The barrel of a log grapple's only cylinder holds 300 bar, with shocks of 350 bar. From its foot, a cap's 89.8 mm spigot fills the first 12 mm; a 90 mm piston, 40 mm long, then works between 26 and 226 mm. A rod gland closes the other end, at 274 mm: its M96 × 2 thread takes the last 18 mm, and its O-ring seals in a 92 mm seat ahead of that. Oil enters through 10 mm ways at 20 and 234 mm, where 28 mm round bosses for the pipes stand on flats 50 mm from the axis. Both bosses face the same way. Guide bars pass to their left and right, 56 mm from the axis; with the jaws shut, the spacer sleeve on the bars' pin comes to 54.9 mm from it, opposite the bosses. The piston lands on the gland with up to 223 kN. Mud and bark fall on it. Build 150 a year.

The bars allow 112 mm, so a 105 mm outside leaves 3.5 mm a side, and 2.4 mm to the sleeve on their pin. The wall is 7.5 mm. At 350 bar its inner face carries 35 MPa × (52.5² + 45²) / (52.5² − 45²) = 229 MPa, which suits S355. Drawn tube is turned and then honed.

Behind the gland's thread the wall falls to 4.3 mm. It lies outside the O-ring, so it takes only a lengthwise pull, at worst from the piston's landing: 223 kN / 1360 mm² = 164 MPa.

Past the stroke the bore widens to 92 mm, where the same sum gives 266 MPa, the wall's highest stress away from the ports. The upper port opens there, so its edge can't cut the piston's seal during assembly. Cones of 18° lead the seals in.

The foot has a 5 mm bevel for welding. Under the upper boss only 4 mm of wall remain, the place to watch in the pressure test.

CAD program (FreeCAD, mm):

```python
"""Barrel, from its foot up. BARREL_PORTS and the names in _AT count from the cylinder's pivot, 51 mm below the foot."""

import FreeCAD as App
import Part
from FreeCAD import Vector

CUT_PLAY = 0.4  # on the diameter, round a port boss in its seat
LEAD_IN = 1
JAW_WAY = 10
SEAL_LEAD_IN = (2, 3)  # on the diameter, and its length: a cone of 18 degrees wherever a sliding seal climbs on
STROKE = 160
BORE = 90
BARREL_D = 105
CAP_AT, CAP_FLANGE, CAP_SPIGOT, CAP_NOSE, WELD_BEVEL = 31, 20, 12, (66, 12), 5
PISTON_LENGTH = 40
PISTON_RESERVE = 2  # to the cap, when the open jaws meet their stops
GLAND_NOSE = (76, 13)
GLAND_SEAT = 13
GLAND_THREAD = (96, 2, 22)
THREAD_RELIEF = 4
MOUTH_D = BORE + SEAL_LEAD_IN[0]  # the rod-end port opens into this wider mouth, where its edge can't touch the piston seal
BARREL_AT = CAP_AT + CAP_FLANGE
PISTON_AT = BARREL_AT + CAP_SPIGOT + CAP_NOSE[1] + PISTON_RESERVE
GLAND_AT = PISTON_AT + PISTON_LENGTH + STROKE
GLAND_IN = GLAND_NOSE[1] + GLAND_SEAT + GLAND_THREAD[2]
BARREL_LENGTH = GLAND_AT + GLAND_IN - BARREL_AT
BARREL_PORTS = (71, GLAND_AT + 8)
BOSS_D = 28
BOSS_SEAT = 50


def half_section(points):
    """Half of a turned piece's section from (diameter, z); a third number chamfers that corner."""
    flat, corners = [Vector(d / 2, 0, z) for d, z, *_ in points], []
    for k, (at, point) in enumerate(zip(flat, points)):
        ways = (flat[k - 1] - at, flat[(k + 1) % len(flat)] - at)
        corners += [at + way * (point[2] / way.Length) for way in ways] if len(point) > 2 else [at]
    return Part.Face(Part.makePolygon(corners + corners[:1]))


def drill(body, places, d, depth):
    """Holes along -x from places on the body's +x side; each cutter starts 1 mm outside."""
    way = Vector(1, 0, 0)
    return body.cut([Part.makeCylinder(d / 2, depth + 1, place - way * depth, way) for place in places])


HONED, BARREL_THREAD_Z = GLAND_AT - BARREL_AT, BARREL_LENGTH - GLAND_THREAD[2] + THREAD_RELIEF

thread, (wider, cone), relief = GLAND_THREAD[0], SEAL_LEAD_IN, BARREL_THREAD_Z - THREAD_RELIEF
ports = [Vector(BARREL_D / 2, 0, at - BARREL_AT) for at in BARREL_PORTS]
section = half_section([(BORE, 0, LEAD_IN), (BARREL_D, 0, WELD_BEVEL), (BARREL_D, BARREL_LENGTH, 0.5), (thread, BARREL_LENGTH, 0.5), (thread, BARREL_THREAD_Z),
                        (thread + 0.4, BARREL_THREAD_Z), (thread + 0.4, relief), (MOUTH_D + wider, relief), (MOUTH_D, relief - cone), (MOUTH_D, HONED + cone), (BORE, HONED)])
barrel = section.revolve(Vector(0, 0, 0), Vector(0, 0, 1), 360)
barrel = drill(barrel, ports, BOSS_D + CUT_PLAY, BARREL_D / 2 - BOSS_SEAT)
barrel = drill(barrel, ports, JAW_WAY, BARREL_D / 2)

result = barrel.removeSplitter()
Part.show(result)
```
